This is the palm side of a pipette's grip, 101 mm high and 24 mm wide. Heights count from its lower edge, distances from the plunger axis.

- **Front shell:** they meet 2.5 mm behind the axis up to 79 mm. From there the seam curves forward, to 14 mm in front at 99.3 mm, so the top is yours. Inside its straight edges, rebates 0.75 mm deep reach 1.1 mm past the seam, from 23.8 to 68.2 mm, with room for tongues of yours.
- **Frame:** a 17.2 mm tube. Two flanges round it, 19.2 mm across, leave a groove from 1.3 to 3.0 mm. Barbs stand 9.2 mm to each side at 10 and 79 mm; their catching faces are 1.3 mm in front of the axis.
- **Lock lever:** its 15.2 mm stem turns in the top, braked by a 15 × 1 mm O-ring that needs 15% squeeze.
- **Ejector, 16.5 mm behind the axis:** a 5.5 mm post passes the bottom. The button's boss comes down to 80.5 mm inside, and its skirt slides outside, 24.5 mm behind the axis.

It is wiped with ethanol and steamed at 121 °C. We build 5,000 a year.

The shell has to fit a palm, snap to the frame and seat the lever's ring. I mould it in PP, which withstands ethanol and steam and bends enough for snap tabs. Walls are 1.5 mm.

Four tabs, 1 mm thick, reach past the seam, and windows in them take the barbs. Each springs out 0.4 mm over about 4 mm: 1.5 × 1 × 0.4 / 4² = 3.8% strain, which PP bears for a snap. A rib in the frame's groove fixes the height. Thin tongues behind the seam, from 24 to 68 mm, back the joint.

The ring's seat is 16.85 mm across. Round the stem that leaves about 0.85 mm for the 1 mm cord. The seat is 1.1 mm deep, so the ring lies below the top face.

The upper back is cut away for the ejector's boss. The back stays within 23.3 mm of the axis, so the skirt clears it by about 1 mm. Six flutes, 0.5 mm deep, give the palm a hold.

The part in CadQuery (millimetres):

```python
"""Rear shell."""

from math import cos, radians, sin, tan
import cadquery as cq

WALL, DRAFT, PLAY = 1.5, 0.6, 0.1  # moulded wall, draft in degrees, clearance a side
LEAN = tan(radians(DRAFT))
GRIP_H = 101
CEILING = 99.2
GRIP_HALF, FLANK_X, FLANK_ANGLE, HORN_REACH = 12, -15, 3, 26
SEAM_X, SEAM_GAP = -2.5, 0.15
LAP_L, LAP_T, LAP_H = 1, 0.7, (24, 68)  # tongues behind the seam
SEAM = [(SEAM_X, 79), (-1.7, 86), (0.7, 91), (4.6, 94.5), (9.5, 97.5), (14, 99.3)]
BACK = [(0, -21.5), (25, -22.2), (50, -22.9), (75, -23.3), (GRIP_H, -23.2)]  # height, x of the back
NOTCH = [(-12.5, 89.3), (-15.5, 88.6), (-19, 87.1), (-25, 85.5)]  # the back is cut down under the ejector button
GROOVE_H, GROOVE_PITCH, GROOVE_R, GROOVE_DEPTH = 9.2, 14.65, 1.6, 0.5
GROOVE_ENDS = [-7, -7, -16.5, -16.5, -7, -7]
LABEL_X, LABEL_H, LABEL_L, LABEL_W, LABEL_DEPTH = -11.5, 45.5, 36, 6.5, 0.3  # recess for the maker's label
FLOOR_H = 1.4  # rib between the frame's flanges
TAB_Y, TAB_T, TAB_W, TAB_L, CATCH_L = 8.8, 1, 6, 5, 3.8  # snap tabs
BARB_L = 1.6
BARB_W = 2.4
REAR_TABS = (10, 79)
TUBE_R = 8.6
STEM_ROOT = 7.6
LEVER_SEAT_D = 16.85
LEVER_SEAT_L = 1.1
EJECT_X = -16.5
POST_D = 5.6


def arch(x, h, reach, half, lean=0.0):
    """Half an oval from +Y to -Y that reaches out along X from its centre at x and height h."""
    near, wide = 0.63, 0.52
    side = [(0, half), (near, half - lean * near * abs(reach)), (1.6 - near / 2, wide * half)]
    return cq.Edge.makeBezier([cq.Vector(x + reach * k, y, h) for k, y in side + [(k, -y) for k, y in side[::-1]]])


def back_body(rows):
    """The grip's back, flat flanks and a rounded front, through rows of height, x of the back and half width."""
    slope, wires = tan(radians(FLANK_ANGLE)), []
    for h, back, half in rows:
        rear = arch(FLANK_X, h, back - FLANK_X, half - slope * (SEAM_X - FLANK_X), lean=slope)
        front = arch(SEAM_X, h, HORN_REACH, half)
        wires.append(cq.Wire.assembleEdges([
            rear,
            cq.Edge.makeLine(rear.endPoint(), front.endPoint()),
            front,
            cq.Edge.makeLine(front.startPoint(), rear.startPoint()),
        ]))
    return cq.Workplane(obj=cq.Solid.makeLoft(wires))


def behind_seam(shift=0.0):
    """All that lies on the rear shell's side of the seam."""
    return (
        cq.Workplane("XZ", origin=(shift, 0, -shift))
        .spline(SEAM, tangents=[(0, 1), (1, 0.35)])
        .lineTo(SEAM[-1][0], 130)
        .lineTo(-60, 130)
        .lineTo(-60, -30)
        .lineTo(SEAM_X, -30)
        .close()
        .extrude(40, both=True)
    )


def tabs(heights):
    """Snap tabs that cross the seam, each with a window for a barb of the frame."""
    catch = CATCH_L + PLAY / 2
    return (
        cq.Workplane("XZ", origin=(SEAM_X, -TAB_Y, 0))
        .pushPoints([((TAB_L - 1) / 2, h) for h in heights])
        .rect(TAB_L + 1, TAB_W)
        .pushPoints([(catch - (BARB_L + 0.4) / 2, h) for h in heights])
        .rect(BARB_L + 0.4, BARB_W + 0.4)
        .extrude(TAB_T)
        .mirror("XZ", union=True)
    )


def tab_pads(heights):
    """The pads inside a shell that its tabs spring from."""
    length = 26
    return (
        cq.Workplane("YZ", origin=(SEAM_X + 1 - length, 0, 0))
        .pushPoints([(side * (TAB_Y + 2), h) for h in heights for side in (-1, 1)])
        .rect(4.1 + 2 * length * LEAN, TAB_W + 0.4 + 2 * length * LEAN)
        .extrude(length, taper=DRAFT)
    )


def laps():
    """The rear shell's tongues."""
    low, high = LAP_H
    return (
        cq.Workplane()
        .box(LAP_L + 2 * SEAM_GAP, LAP_T, high - low, centered=False)
        .translate((SEAM_X - 2 * SEAM_GAP, GRIP_HALF - WALL, low))
        .mirror("XZ", union=True)
    )


def label_seat():
    """The label's recesses in both flanks."""
    angle = radians(FLANK_ANGLE)
    y = GRIP_HALF - (SEAM_X - LABEL_X) * tan(angle) - LABEL_DEPTH
    length, width = LABEL_L - 2 * LABEL_DEPTH, LABEL_W - 2 * LABEL_DEPTH
    return (
        cq.Workplane(cq.Plane((LABEL_X, -y, LABEL_H), (0, 0, 1), (-sin(angle), -cos(angle), 0)))
        .slot2D(length, width)
        .workplane(offset=1)
        .slot2D(length + 2, width + 2)
        .loft(ruled=True)
        .mirror("XZ", union=True)
    )


def rear_room():
    """The inside of the rear shell, open toward the seam, under a chamfered ceiling."""
    half = GRIP_HALF - WALL
    front = (
        cq.Workplane(origin=(0, 0, -1))
        .polyline([(SEAM_X, -half), (20, -half - 22.5 * LEAN), (20, half + 22.5 * LEAN), (SEAM_X, half)])
        .close()
        .extrude(GRIP_H + 1)
    )
    ceiling = (
        cq.Workplane(cq.Plane((25, 0, 0), (0, -1, 0), (-1, 0, 0)))
        .polyline([(-13, -5), (13, -5), (13, CEILING - 8), (8.5, CEILING + 0.3), (-8.5, CEILING + 0.3), (-13, CEILING - 8)])
        .close()
        .extrude(55, taper=DRAFT)
    )
    return back_body([(h - (h == 0), x + WALL, half) for h, x in BACK]).union(front).intersect(ceiling)


def floor_rib():
    """The rib of the shell that lies between the frame's flanges."""
    opening = (
        cq.Workplane()
        .circle(TUBE_R + PLAY)
        .extrude(5)
        .moveTo(EJECT_X / 2, 0)
        .slot2D(-EJECT_X + POST_D + 0.6, POST_D + 0.6)
        .extrude(5)
    )
    return (
        cq.Workplane("XZ")
        .polyline([(SEAM_X + 2, FLOOR_H + 0.1), (SEAM_X - 25, FLOOR_H - 0.2), (SEAM_X - 25, FLOOR_H + WALL + 0.2),
                   (SEAM_X + 2, FLOOR_H + WALL - 0.1)])
        .close()
        .extrude(GRIP_HALF + 1, both=True)
        .cut(opening)
    )


def back_notch():
    return (
        cq.Workplane("XZ")
        .polyline([*NOTCH, (NOTCH[-1][0], GRIP_H + 1), (NOTCH[0][0] + 0.15, GRIP_H + 1)])
        .close()
        .extrude(GRIP_HALF + 1, both=True)
    )


def groove(h, end):
    """A round flute across the back that ends in both flanks at x = end."""
    lift = GROOVE_R - GROOVE_DEPTH
    contour = (
        back_body([(at, x - lift, GRIP_HALF + lift) for at, x in BACK])
        .intersect(cq.Workplane().box(40, 40, 10, centered=(False, True, False)).translate((end - 40, 0, h)))
        .faces("<Z")
        .edges("not >X")
    )
    back = cq.Wire.assembleEdges(contour.vals())
    path = cq.Edge.makeSpline([back.positionAt(k / 16) for k in range(17)])
    return (
        cq.Workplane(cq.Plane(path.startPoint(), (0, 0, 1), path.tangentAt(0)))
        .circle(GROOVE_R)
        .sweep(path)
        .faces("%PLANE")
        .edges()
        .fillet(GROOVE_R - 0.3)
    )


def make_rear_shell():
    part = back_body([(h, x, GRIP_HALF) for h, x in BACK]).intersect(behind_seam(-SEAM_GAP))
    part = part.cut(rear_room().cut(floor_rib()).cut(tab_pads(REAR_TABS)))
    for k, end in enumerate(GROOVE_ENDS):
        part = part.cut(groove(GROOVE_H + k * GROOVE_PITCH, end))
    top = cq.Workplane(origin=(0, 0, GRIP_H))
    return (
        part.cut(label_seat())
        .cut(back_notch())
        .cut(top.cylinder(6, STEM_ROOT + 2 * PLAY))
        .cut(top.cylinder(2 * LEVER_SEAT_L, LEVER_SEAT_D / 2))
        .union(tabs(REAR_TABS))
        .union(laps())
    )


result = make_rear_shell()
```
